- Lower half of a quadcopter's cage; it also carries a lamp ring. Datum: aircraft centre, y forward, z from the floor.
- Holds onto four motor cups at (±43.5, ±40.5), 11.2 across at z = 11 and 10.7 at their tops, z = 20.5. Arms join them inboard. Below, each foot has an outboard flat, 4.75 from the cup's axis, under a collar at z = 8.8.
- The upper half rests at z = 30.3 on a line 92 from centre at mid-side and 79.4 x 79.4 at the corners. Its eight catches need openings of 5.2 x 1.75, 26.5 either side of each middle.
- Lamp wires: radius 75.1 at z = 8.3 and 75.75 at z = 11.8, open 58 degrees at the nose. Two 1.3 feeds cross at 150 and 211 degrees from +x.
- The battery leaves rearward, 26.8 wide, z = 15.4 to 26.8. A camera looks forward over the front of the cage's floor, its lens at x = 0, y = 35.5, z = 20.5.
- Loads: 2 N from the side; 50 g landings.
- At most 210 across; 20,000 a year, removable.

An open lattice stops least of the downwash, and polypropylene lets thin bars bend and return. It is one moulding in a two-plate tool whose parting follows the bars.

A belt, twelve ribs of 2 x 2.2 mm and a round hoop of 79.4 mm radius form the bowl. The ribs beside each mid-side run on inward to bridges between the clips. The rear bridge dips to z = 7.5, which leaves the battery about 3 mm at its lower corners.

Each clip is a slit collar, open toward the arms. A 0.45 mm lip snaps over the cup's rim, and a toe under the foot's collar stops it rising.

Six saddles on the side ribs carry the lower lamp wire and stop the upper one rolling outward. Four fingers snap over the lower wire at the corner stays. Forks with 1.1 mm slots pinch the 1.3 mm feeds, so a tug does not reach the solder. Rimmed eyes on the belt take the catches.

The part in CadQuery (millimetres):

```python
"""Basket."""

import math
import cadquery as cq

DRAFT = 1
LATCH_PLAY = 0.2  # between each clip's toe and the foot's collar: the scatter of two mouldings
SIDES = (1, -1)
MOTOR_X, MOTOR_Y = 43.5, 40.5
CUP_D = 11.2
CUP_DRAFT = 1.5
CUP_PARTING = 11
CUP_TOP = 20.5
FOOT_D = 10.8
FOOT_FLAT = 0.5
FOOT_COLLAR = 8.8
BELT_SIDE, BELT_CORNER, BELT_ROUND, BELT_T, BELT_H, BELT_Z = 92, 79.4, 9, 1.8, 2.2, 30.3
BELT_SLOPE = [(85, BELT_Z), (98, BELT_Z), (113, BELT_Z - 2.4)]  # top of the basket's belt, by radius
ROUND = 0.71
HOOP_R, HOOP_Z, HOOP_D = 79.4, 2.7, 2
BRIDGE_R, BRIDGE_Z, BRIDGE_W, BRIDGE_H, BRIDGE_DIP, DIP_X = 59.4, 17, 2.2, 1.7, 7.5, (13.4, 19)
BRIDGE_BEND = 1.5
SIDE_RIB_ANGLE = 20.3
SIDE_RIB = [(94.7, 29.2), (93.5, 20), (91.6, 12), (88, 5.6), (83.5, 2.7), (HOOP_R, HOOP_Z - 0.05), (72, 5.6), (65.5, 11.1), (BRIDGE_R + 0.3, BRIDGE_Z + 0.15)]
LOW_CORNER_RIB = [(110.1, 27.2), (108.6, 20), (104, 11.5), (96, 4.5), (87, 1.2), (HOOP_R, HOOP_Z)]
LOW_BAR, CLIP_STAY = (2, 2.2, ROUND), (1.4, 1.9)
CLIP_T, CLIP_Z, CLIP_PARTING, CLIP_GAP, CLIP_LIP, CLIP_BOSS = 1.2, 11.5, 16.6, 125, 0.45, (4.6, 2.2, 7.9)
STAY_Z, BOSS_PARTING = 13.8, 12.9
TOE_Z, TOE_W = 7.5, 2.4  # the stop at the foot of each clip
CATCH_AT = 26.5
CATCH_T = 0.9
CATCH_ROOM = 0.8
EYE_WINDOW, EYE_RIM = (5.2, CATCH_ROOM + CATCH_T + 0.05), 1.1
LED_TILT = 10
LED_R = 78.1
LED_Z = 9.6
LED_LEAD = 0.5
LED_LEAD_PITCH = 2.54
WIRE_D, WIRE_BACK = 0.6, 2.7  # the conductors are hard-drawn brass under their tin, and spring back where copper would stay bent
FINGER_ANGLE, FINGER_W, FINGER_T, FINGER_LIP, FINGER_ROOT = 44.4, 1.3, 0.9, 0.6, (77.2, 4.3)  # between each pair of stays a finger snaps over the lower conductor
FINGER_WEB = (2.3, 1.3)  # from the finger's middle to each stay
SADDLE_W, SADDLE_T, SADDLE_ROOT = 1.2, 0.8, 4.2  # a saddle on each side rib under the ring, behind the lamps
SADDLE_ANGLES = [quarter + s * SIDE_RIB_ANGLE for quarter in (180, 270, 0) for s in SIDES]
FEED_GRIP_ANGLES = {"plus": 150, "minus": 211}
FEED_GRIP = (3.2, 1.8, 1.9)
FEED_SLOT = 1.1


def polar(r, angle, z=0.0):
    return cq.Vector(r * math.cos(math.radians(angle)), r * math.sin(math.radians(angle)), z)


def lean(height, angle=DRAFT):
    return height * math.tan(math.radians(angle))


def lathe(points, x=0.0):
    """A profile of (radius, height) revolved about the upright axis at x."""
    return cq.Workplane("XZ", origin=(x, 0, 0)).polyline(points).close().revolve(360, (0, 0, 0), (0, 1, 0))


def four_ways(shape):
    """A shape of the front right quarter and its three mirror images."""
    left = shape.mirror("YZ")
    return [shape, left, left.mirror("XZ"), shape.mirror("XZ")]


def around(shape, angle):
    return shape.rotate(cq.Vector(0, 0, 0), cq.Vector(0, 0, 1), angle)


def rib(profile):
    """A bar of rounded section along a curve in the upright plane through +x."""
    w, t, f = LOW_BAR[0] / 2, LOW_BAR[1] / 2, LOW_BAR[2]
    section = cq.Wire.assembleEdges([cq.Edge.makeSpline(
        [cq.Vector(u * w, v * t, 0) for u, v in ((0, 1), (-f, f), (-1, 0), (-f, -f), (0, -1), (f, -f), (1, 0), (f, f))],
        periodic=True, parameters=list(range(9)))])
    path = cq.Workplane("XZ").spline(profile).val()
    count = max(5, round(path.Length() / 4))
    frames = [cq.Plane(path.positionAt(k / (count - 1)), cq.Vector(0, 1, 0), path.tangentAt(k / (count - 1))) for k in range(count)]
    return cq.Solid.makeLoft([section.moved(cq.Location(frame)) for frame in frames])


def clip_stay(s):
    """A straight oval bar from the hoop to the front right clip's boss."""
    out = math.degrees(math.atan2(MOTOR_Y, MOTOR_X))
    a = polar(HOOP_R - 0.55, 45 + s * 1.4, HOOP_Z - 0.15)
    b = cq.Vector(MOTOR_X, MOTOR_Y, STAY_Z) + polar(CLIP_BOSS[2], out) + polar(1.65, out + s * 45)
    way = b - a
    plane = cq.Plane(a, cq.Vector(-way.y, way.x, 0), way)
    return cq.Workplane(plane).ellipse(CLIP_STAY[0] / 2, CLIP_STAY[1] / 2).extrude(way.Length).val()


def basket_bars():
    corner_rib, side_rib = rib(LOW_CORNER_RIB), rib(SIDE_RIB)
    bars = []
    for quarter in range(0, 360, 90):
        bars += [around(corner_rib, quarter + 45), *(around(side_rib, quarter + s * SIDE_RIB_ANGLE) for s in SIDES)]
    for s in SIDES:
        bars += four_ways(clip_stay(s))
    return bars


def belt_block(grow):
    """The rounded square of the belts, grown outward from their middle."""
    side, corner = BELT_SIDE + grow, BELT_CORNER + grow * 0.8
    return (
        cq.Workplane("XY", origin=(0, 0, BELT_Z - 6))
        .moveTo(corner, corner)
        .threePointArc((0, side), (-corner, corner))
        .threePointArc((-side, 0), (-corner, -corner))
        .threePointArc((0, -side), (corner, -corner))
        .threePointArc((side, 0), (corner, corner))
        .close()
        .extrude(7)
        .edges("|Z")
        .fillet(BELT_ROUND + grow)
    )


def catch_places():
    """Eight places on the inner face of the belts; y points outward."""
    sag = BELT_SIDE - BELT_CORNER
    radius = (BELT_CORNER ** 2 + sag ** 2) / (2 * sag)
    turn = math.degrees(math.asin(CATCH_AT / radius))
    return [
        cq.Location(cq.Vector(0, 0, 0), cq.Vector(0, 0, 1), quarter)
        * cq.Location(cq.Vector(0, BELT_SIDE - radius, BELT_Z), cq.Vector(0, 0, 1), s * turn)
        * cq.Location(cq.Vector(0, radius - BELT_T / 2, 0))
        for quarter in range(0, 360, 90) for s in SIDES
    ]


def basket_eye():
    wide, deep = EYE_WINDOW
    length = deep + EYE_RIM + 1
    window = cq.Workplane("XY").box(wide, deep + 0.1, 2 * BELT_H).translate((0, 0.1 - (deep + 0.1) / 2, -BELT_H / 2))
    return (
        cq.Workplane("XY")
        .box(wide + 2 * EYE_RIM, length, BELT_H)
        .edges("|Z")
        .fillet(0.9)
        .translate((0, 1 - length / 2, -BELT_H / 2))
        .cut(window)
        .val()
    )


def clip_place():
    """The front right cup; x points away from the body."""
    return cq.Location(cq.Vector(MOTOR_X, MOTOR_Y, 0), cq.Vector(0, 0, 1), math.degrees(math.atan2(MOTOR_Y, MOTOR_X)))


def clip_bore():
    """It grips the cup, and its lip snaps over the cup's rim."""
    low, top = (CUP_D / 2 - lean(z - CUP_PARTING, CUP_DRAFT) - 0.02 for z in (CLIP_Z, CUP_TOP))
    return lathe([(0, CLIP_Z - 0.1), (low + 0.25, CLIP_Z - 0.1), (low, CLIP_Z + 0.4), (top, CUP_TOP + 0.02), (top - CLIP_LIP, CUP_TOP + 0.02), (top - CLIP_LIP, CUP_TOP + 0.4),
                  (top + 0.3, CUP_TOP + 1.6), (0, CUP_TOP + 1.6)])


def toe_relief():
    """The groove in a clip's bore through which the mould forms the top of its toe"""
    ends = []
    for z in (FOOT_COLLAR - LATCH_PLAY, CUP_TOP + 2):
        x, y = CUP_D / 2 + 0.2 + lean(z - FOOT_COLLAR), TOE_W / 2 + 0.4 + lean(z - FOOT_COLLAR)
        ends.append(cq.Wire.makePolygon([cq.Vector(*p, z) for p in ((3, -y), (x, -y), (x, y), (3, y))], close=True))
    return cq.Workplane(obj=cq.Solid.makeLoft(ends, True))


def clip():
    """A slit collar with a cored boss on its back; a toe at the boss's foot stops under the collar of the aircraft's foot."""
    height = CUP_TOP + 1 - CLIP_Z
    boss, core, out = CLIP_BOSS
    collar, back = (
        lathe([(0, low), (r - lean(widest - low, CUP_DRAFT), low), (r, widest), (r - lean(top - widest, CUP_DRAFT), top), (0, top)], x)
        for x, r, low, widest, top in ((0, CUP_D / 2 + CLIP_T, CLIP_Z, CLIP_PARTING, CLIP_Z + height), (out, boss / 2, TOE_Z, BOSS_PARTING, CLIP_Z + height - 0.2))
    )
    toe = (
        cq.Workplane("XY", origin=(FOOT_D / 2 - FOOT_FLAT - 0.1, 0, TOE_Z + 0.1))
        .box(1.7, TOE_W, FOOT_COLLAR - TOE_Z, centered=(False, True, False))
    )
    hollow = lathe([(0, TOE_Z - 0.1), (core / 2, TOE_Z - 0.1), (core / 2 - 0.15, BOSS_PARTING + 0.5), (core / 2, CUP_TOP + 1), (0, CUP_TOP + 1)], out)
    middle = 174
    slit = cq.Solid.makeLoft([
        cq.Wire.makePolygon([polar(2 - grow, middle, z), polar(12, middle - CLIP_GAP / 2 - grow * 3, z), polar(14, middle, z), polar(12, middle + CLIP_GAP / 2 + grow * 3, z)], close=True)
        for z, grow in ((CLIP_Z - 1, 0), (CUP_TOP + 2, 0.4))
    ], True)
    return collar.union(back).union(toe).cut(hollow).cut(slit).val().moved(clip_place())


def ring_finger():
    """It stands on a web between two stays, and its lip holds the lower conductor down on them."""
    (r, z), (root_r, root_z) = conductor_seat(-1), FINGER_ROOT
    face, lip = r + WIRE_D / 2 + 0.02, z + WIRE_D / 2 + 0.05
    side = [(root_r - FINGER_T / 2, root_z), (root_r + FINGER_T / 2, root_z), (face + FINGER_T, lip - 0.3), (face + FINGER_T - 0.3, lip + 0.9), (face + 0.1, lip + 0.9),
            (face - FINGER_LIP, lip + 0.2), (face - FINGER_LIP, lip), (face - 0.02, lip), (face, z - WIRE_D / 2)]
    finger = cq.Workplane("XZ", origin=(0, FINGER_W / 2, 0)).polyline(side).close().extrude(FINGER_W)
    foot_r, foot_z = HOOP_R - 0.8, HOOP_Z + 0.1
    web = (
        cq.Workplane("XZ", origin=(0, FINGER_WEB[0], 0))
        .center((root_r + foot_r) / 2, (root_z + foot_z) / 2)
        .slot2D(math.hypot(foot_r - root_r, foot_z - root_z) + 1.3, 1.3, math.degrees(math.atan2(foot_z - root_z, foot_r - root_r)))
        .extrude(sum(FINGER_WEB))
    )
    return around(finger.union(web).val(), FINGER_ANGLE)


def ring_saddle():
    """The lower conductor lies in its groove and the upper leans on its horn, so the ring can neither sag nor roll outward. It stands on +x."""
    (r, z), (top_r, top_z), half = conductor_seat(-1), conductor_seat(1), WIRE_D / 2
    out, top, inner = top_r + half + 0.05 + SADDLE_T, top_z + half, r - half - 0.1 - SADDLE_T
    side = [(out + lean(top - SADDLE_ROOT), SADDLE_ROOT - 0.8), (out, top + 0.4), (out - SADDLE_T + 0.4, top + 0.4), (out - SADDLE_T, top - 0.2), (r + half + 0.02, z), (r + half - 0.1, z - half),
            (r - half + 0.1, z - half), (r - half - 0.02, z), (r - half - 0.35, z + 0.6), (inner, z + 0.6), (inner - lean(z - SADDLE_ROOT), SADDLE_ROOT + 0.4)]
    flank = [(SADDLE_W / 2 + lean(z - h), h) for h in (SADDLE_ROOT - 1, top + 1)]
    flanks = cq.Workplane("YZ", origin=(r - 3, 0, 0)).polyline([(s * y, h) for s in SIDES for y, h in flank[::s]]).close().extrude(6)
    return cq.Workplane("XZ", origin=(0, SADDLE_W, 0)).polyline(side).close().extrude(2 * SADDLE_W).intersect(flanks).val()


def feed_grip():
    """A fork under the bridge, on +x: its slot is narrower than a feed, and takes the pull off the solder joint."""
    (wide, deep, high), top = FEED_GRIP, BRIDGE_Z - BRIDGE_H / 2
    prong = [(wide / 2, top + 0.3), (wide / 2 - lean(high), top - high), (FEED_SLOT / 2 + 0.3, top - high), (FEED_SLOT / 2, top - high + 0.4), (FEED_SLOT / 2, top + 0.05)]
    return (
        cq.Workplane("YZ", origin=(BRIDGE_R - deep / 2, 0, 0))
        .polyline(prong + [(-y, z) for y, z in prong[::-1]])
        .close()
        .extrude(deep)
        .val()
    )


def bridge_line(up):
    """Height of the front and rear bridges across the aircraft, at a distance above their middle: they dip under the camera and the battery."""
    slope = math.atan2(BRIDGE_Z - BRIDGE_DIP, DIP_X[1] - DIP_X[0])
    shift = up * math.tan(slope / 2)
    half = [(DIP_X[0] - shift, BRIDGE_DIP + up), (DIP_X[1] - shift, BRIDGE_Z + up), (BRIDGE_R + 5, BRIDGE_Z + up)]
    return [(-x, z) for x, z in half[::-1]] + half


def bridges():
    def at_bend(edge):
        return abs(edge.Center().x) < DIP_X[1] + 2

    def inside_bend(edge):
        return BRIDGE_DIP < edge.Center().z < BRIDGE_Z

    band = (
        cq.Workplane("XZ", origin=(0, BRIDGE_R + 5, 0))
        .polyline(bridge_line(BRIDGE_H / 2) + bridge_line(-BRIDGE_H / 2)[::-1])
        .close()
        .extrude(2 * (BRIDGE_R + 5))
        .edges("|Y")
        .filter(lambda e: at_bend(e) and inside_bend(e))
        .fillet(BRIDGE_BEND - BRIDGE_H / 2)
        .edges("|Y")
        .filter(lambda e: at_bend(e) and not inside_bend(e))
        .fillet(BRIDGE_BEND + BRIDGE_H / 2)
    )
    cups = cq.Workplane("XY").rarray(2 * MOTOR_X, 2 * MOTOR_Y, 2, 2).circle(CUP_D / 2 + 0.5).extrude(BRIDGE_Z + 2)
    return (
        cq.Workplane("XY")
        .circle(BRIDGE_R + BRIDGE_W / 2)
        .circle(BRIDGE_R - BRIDGE_W / 2)
        .extrude(BRIDGE_Z + 2)
        .cut(cups)
        .intersect(band)
    )


def make_basket():
    # the belt drops away from the dome's toward each corner
    belt = belt_block(BELT_T / 2).cut(belt_block(-BELT_T / 2))
    rim = lathe(BELT_SLOPE + [(r, z - BELT_H) for r, z in BELT_SLOPE[::-1]]).intersect(belt)
    hoop = cq.Solid.makeTorus(HOOP_R, HOOP_D / 2, cq.Vector(0, 0, HOOP_Z), cq.Vector(0, 0, 1))
    eye, saddle, grip = basket_eye(), ring_saddle(), feed_grip()
    basket = cq.Workplane("XY").newObject([
        hoop, *rim.solids().vals(), *bridges().solids().vals(), *four_ways(clip()), *four_ways(ring_finger()), *basket_bars(),
        *(eye.moved(place) for place in catch_places()),
    ]).combine()
    basket = basket.newObject([
        basket.val(), *(around(saddle, angle) for angle in SADDLE_ANGLES), *(around(grip, angle) for angle in FEED_GRIP_ANGLES.values()),
    ]).combine()
    bore = clip_bore().union(toe_relief()).val().moved(clip_place())
    return basket.cut(cq.Compound.makeCompound(four_ways(bore)))


def led_seat(along=0.0, up=0.0):
    """(radius, height) of a place in a lamp, from the back of its flange."""
    c, s = math.cos(math.radians(LED_TILT)), math.sin(math.radians(LED_TILT))
    return LED_R + along * c + up * s, LED_Z - along * s + up * c


def conductor_seat(side):
    return led_seat(-WIRE_BACK, side * (LED_LEAD_PITCH + LED_LEAD + WIRE_D - 0.04) / 2)


result = make_basket()
```
